Background: a water meter hangs between two pipe tails, each pulled against a flat gasket by one of these nuts. Fitters work in cramped, wet pits, and utilities like to wire the joint shut.

Requirements, measured from the meter's end face, positive toward the pipe:
- Meter thread G 2 B, male: 59.61 mm, 11 threads an inch, from 0 to −20, with a 1.6 mm chamfer at the end.
- Tail: 56 mm flange from 2.5 to 6.5 when tight; behind it a 48.26 mm tube, over which the nut slides on.
- Joint load: 16 bar over 56 mm, about 3.9 kN, plus the gasket's squeeze.
- Turned by spanner; a seal wire of up to 1.5 mm must go through it at the pipe side.
- It stays outside the gasket and dry.
- Two per meter, 40,000 a year.

Since the nut stays dry, leaded brass CW617N will do: it forges and cuts well. The forging gives the flats and the wire ears in one blow; only the inside, the meter-side end and the wire holes are machined.

It has eight flats, 67 mm across, so a spanner finds a new grip every 45 degrees. A 4.5 mm lip with a 49 mm bore clears the tube and bears on the flange. The nut is 25 mm high and reaches 14 mm over the meter's thread, which leaves 12.4 mm engaged behind the chamfer, over five threads.

A 4.15 mm relief lets the threading tool run out. The wall is thinnest there, 3.3 mm under a flat, and 3.9 kN puts only about 6 MPa on that ring. Two ears stand 6 mm off the back face, each with a 2 mm cross hole.

The model, in FreeCAD:

```python
"""Union nut. Origin in its meter-side end, z toward the pipe; when tight, this end lies at -14 from the meter's end face."""

import FreeCAD as App
import Part
from FreeCAD import Vector
from math import cos, radians, sin, tan

SPUD_D = 59.61
NUT_AF, NUT_H, NUT_LIP, NUT_BORE, NUT_CHAMFER = 67, 25, 4.5, 49, (32.9, 30)
RELIEF_W, RELIEF_OVER = 4.15, 0.2  # run-out of the inside threads
EAR_R, EAR_HOLE_Z, WIRE_D = 28.6, 27.8, 2


def polar(radius, angle, z=0):
    return Vector(radius * cos(radians(angle)), radius * sin(radians(angle)), z)


def octagon(flats, z):
    corner_r = flats / 2 / cos(radians(22.5))
    arcs = []
    for i in range(8):
        angle = 22.5 + 45 * i
        center = polar(corner_r - 12 / cos(radians(22.5)), angle, z)
        arcs.append(Part.Arc(*[center + polar(12, angle + a) for a in (-22.5, 0, 22.5)]))
    edges = []
    for arc, following in zip(arcs, arcs[1:] + arcs[:1]):
        edges.append(arc.toShape())
        edges.append(Part.LineSegment(arc.EndPoint, following.StartPoint).toShape())
    return Part.Wire(edges)


def nut_forging():
    forging = Part.makeLoft([octagon(NUT_AF + 0.7, -1), octagon(NUT_AF - 0.7, NUT_H)], True, True)
    forging = forging.makeFillet(1.5, [e for e in forging.Edges if e.BoundBox.ZMin > NUT_H - 0.1])

    draft = 8 * tan(radians(4))
    ear = Part.makeWedge(
        -3.7, 0, -2.4, -2.4 + draft, -3.7 + draft,
        3.7, 8, 2.4, 2.4 - draft, 3.7 - draft,
    )
    ear.rotate(Vector(0, 0, 0), Vector(1, 0, 0), 90)
    ear.translate(Vector(0, 0, NUT_H - 2))
    ear = ear.makeFillet(2.8, [
        e for e in ear.Edges
        if e.BoundBox.ZMin > NUT_H + 5.9 and e.BoundBox.XLength < 0.1
    ])
    return forging.fuse(ear.translated(Vector(EAR_R, 0, 0))).fuse(ear.translated(Vector(-EAR_R, 0, 0)))


r, floor = SPUD_D / 2, NUT_H - NUT_LIP
profile = [
    (0, -2), (NUT_CHAMFER[0] + 5, -2),
    (NUT_CHAMFER[0] + 5, 5 * tan(radians(NUT_CHAMFER[1]))), (NUT_CHAMFER[0], 0),
    (r, 0), (r, floor - RELIEF_W), (r + RELIEF_OVER, floor - RELIEF_W), (r + RELIEF_OVER, floor),
    (NUT_BORE / 2, floor), (NUT_BORE / 2, NUT_H + 1), (0, NUT_H + 1),
    (0, -2),
]
bore = Part.Face(Part.makePolygon([Vector(x, 0, z) for x, z in profile])).revolve(
    Vector(0, 0, 0), Vector(0, 0, 1), 360
)
wire_holes = [
    Part.makeCylinder(WIRE_D / 2, 8, Vector(x, -4, EAR_HOLE_Z), Vector(0, 1, 0))
    for x in (EAR_R, -EAR_R)
]

result = nut_forging().cut(bore)
for hole in wire_holes:
    result = result.cut(hole)
Part.show(result)
```
